A handwheel and worm tilt a welding table through 90°. The toothed piece on the table's trunnion is wanted, 1,000 a year. Datum: the trunnion axis and the flange face that the piece sits on.

- Trunnion: 27.98 mm neck through the piece, 62 mm flange; four M6 on a 44 mm circle at 45°, one 6 mm dowel 22 mm from the axis, straight behind it when the table is flat. This is the right-hand trunnion, and the table tilts forward.
- Worm: single start, right hand, module 2.5, 30 mm pitch diameter, 4.8° lead angle. Its axis is 90.3 mm below the trunnion and 15 mm from the flange face. Ratio 60:1.
- A fixed 16 mm pin, 51 mm below the trunnion, reaches from the frame to 20 mm from the flange face; its 28 mm collar ends 32 mm from that face. It must stop the table at exactly 0° and 90°.
- Frame face: 43 mm from the flange face.
- Holding torque 62 N m; grease, grit.
- The gear shop hobs straight through only, with no throat.

Only a quarter turn is used, so I make a 126° sector of a 60-tooth wheel: 90° of working teeth with spare at both ends. Its tip radius is 77.8 mm.

The worm loads the teeth with 62 / 0.0753 = 820 N. Hobbed without a throat, they meet it at a point, so surface pressure governs. C45 takes induction hardening on the teeth and leaves the hub soft. The teeth are slanted by the worm's lead angle.

An arc-shaped window, 22 mm wide, surrounds the stop pin. Its ends are placed so that the 16 mm pin touches at 0° and 90°. About 10 mm of metal remains between window and tooth roots.

The blank is 30 mm thick, which centres it on the worm and leaves 13 mm to the frame. Screw heads sink 7 mm into counterbores. Flame-cut plate is milled from both sides, with bore, dowel hole and window in one set-up, then hobbed.

CAD program (FreeCAD, mm):

```python
"""Sector. Its teeth are hobbed straight through, without a throat, and hardened to bear the worm on a point"""

from math import acos, asin, atan, cos, degrees, pi, radians, sin, tan

import FreeCAD as App
import Part
from FreeCAD import Vector

CLEAR = {3: 3.4, 4: 4.5, 5: 5.5, 6: 6.6, 8: 9}  # clearance holes
TILT_RANGE = 90
TRUNNION_NECK = 28
TRUNNION_PCD = 44
DOWEL = 6
WORM_MODULE, WORM_PITCH_D, SECTOR_TEETH, WORM_BACKLASH = 2.5, 30, 60, 0.2
PRESSURE_ANGLE = 20
LEAD_ANGLE = degrees(asin(WORM_MODULE / WORM_PITCH_D))
WORM_LEAD = pi * WORM_MODULE / cos(radians(LEAD_ANGLE))
SECTOR_PITCH_R = SECTOR_TEETH * WORM_LEAD / (2 * pi)
SECTOR_R = SECTOR_PITCH_R + WORM_MODULE
SECTOR_WIDTH, SECTOR_HUB, SECTOR_ARC, SECTOR_SEAT = 30, 64, (168, 294), 7
WINDOW_WIDTH = 22
STOP_R = 51
STOP_D = 16
SEAT_D = 11
UP = Vector(0, 0, 1)
SIDES = (-1, 1)


def polar(r, angle):
    return Vector(r * cos(radians(angle)), r * sin(radians(angle)), 0)


def bolt_circle(d, count, first=0):
    return [polar(d / 2, first + 360 * k / count) for k in range(count)]


def boss(d, length, at=Vector(0, 0, 0), along=UP):
    return Part.makeCylinder(d / 2, length, at, along)


def tooth_gap(module, teeth, backlash, helix=0):
    """The gap between two involute teeth, centred on +x."""
    pitch = module * teeth / 2 / cos(radians(helix))
    angle = atan(tan(radians(PRESSURE_ANGLE)) / cos(radians(helix)))
    base, root, tip = pitch * cos(angle), pitch - 1.25 * module, pitch + 1.2 * module
    involute = lambda a: tan(a) - a
    half = lambda r: degrees(pi / (2 * teeth) + backlash / (2 * pitch) - involute(angle) + involute(acos(min(base / r, 1))))
    start = max(base, root)
    radii = [start + (tip - start) * (k / 5) ** 1.5 for k in range(6)]
    flanks = []
    for side in SIDES:
        curve = Part.BSplineCurve()
        curve.interpolate([polar(r, side * half(r)) for r in radii])
        flank = [curve.toShape()]
        if base > root:
            flank.append(Part.LineSegment(polar(base, side * half(base)), polar(root, side * half(base))).toShape())
        flanks.append(flank)
    bottom = Part.Arc(polar(root, -half(root)), Vector(root, 0, 0), polar(root, half(root))).toShape()
    top = Part.LineSegment(polar(tip, half(tip)), polar(tip, -half(tip))).toShape()
    return Part.Wire(flanks[0] + [bottom] + flanks[1][::-1] + [top])


TRUNNION_SCREWS, DOWEL_AT = bolt_circle(TRUNNION_PCD, 4, 45), Vector(TRUNNION_PCD / 2, 0, 0)


def sector_outline():
    """The rim's arc, and two flanks that run into the hub."""
    lean = degrees(acos(SECTOR_HUB / 2 / SECTOR_R))
    first, last = SECTOR_ARC
    middle = (first + last) / 2
    rim, hub = SECTOR_R, SECTOR_HUB / 2
    ends = [polar(rim, first), polar(rim, last)]
    feet = [polar(hub, first - lean), polar(hub, last + lean)]
    edges = [
        Part.Arc(ends[0], polar(rim, middle), ends[1]).toShape(),
        Part.LineSegment(ends[1], feet[1]).toShape(),
        Part.Arc(feet[1], polar(hub, middle + 180), feet[0]).toShape(),
        Part.LineSegment(feet[0], ends[0]).toShape(),
    ]
    return Part.Face(Part.Wire(edges))


def sector_window():
    """The stop pin meets its ends with the table flat and upright."""
    short = 2 * degrees(asin((WINDOW_WIDTH - STOP_D) / 4 / STOP_R))
    first, last = 270 - TILT_RANGE + short, 270 - short
    middle = (first + last) / 2
    r = WINDOW_WIDTH / 2
    inner, outer = STOP_R - r, STOP_R + r
    edges = [
        Part.Arc(polar(outer, first), polar(outer, middle), polar(outer, last)).toShape(),
        Part.Arc(polar(outer, last), polar(STOP_R, last) + polar(r, last + 90), polar(inner, last)).toShape(),
        Part.Arc(polar(inner, last), polar(inner, middle), polar(inner, first)).toShape(),
        Part.Arc(polar(inner, first), polar(STOP_R, first) + polar(r, first - 90), polar(outer, first)).toShape(),
    ]
    return Part.Face(Part.Wire(edges))


twist = degrees((SECTOR_WIDTH / 2 + 1) * tan(radians(LEAD_ANGLE)) / SECTOR_PITCH_R)
gap = tooth_gap(WORM_MODULE, SECTOR_TEETH, WORM_BACKLASH, LEAD_ANGLE)
low = gap.rotated(Vector(0, 0, 0), UP, -twist).translated(Vector(0, 0, -1))
high = gap.rotated(Vector(0, 0, 0), UP, twist).translated(Vector(0, 0, SECTOR_WIDTH + 1))
helical = Part.makeLoft([low, high], True, True)
span = SECTOR_ARC[1] - SECTOR_ARC[0]
steps = span * SECTOR_TEETH // 360

sector = sector_outline().extrude(UP * SECTOR_WIDTH)
sector = sector.cut(sector_window().extrude(UP * SECTOR_WIDTH))
for k in range(steps + 1):
    sector = sector.cut(helical.rotated(Vector(0, 0, 0), UP, SECTOR_ARC[0] + span * k / steps))
sector = sector.cut(boss(TRUNNION_NECK, SECTOR_WIDTH))
sector = sector.cut(boss(DOWEL, SECTOR_WIDTH, DOWEL_AT))
for p in TRUNNION_SCREWS:
    sector = sector.cut(boss(CLEAR[6], SECTOR_WIDTH, p))
    sector = sector.cut(boss(SEAT_D, SECTOR_SEAT, p + UP * (SECTOR_WIDTH - SECTOR_SEAT)))

result = sector
Part.show(result)
```
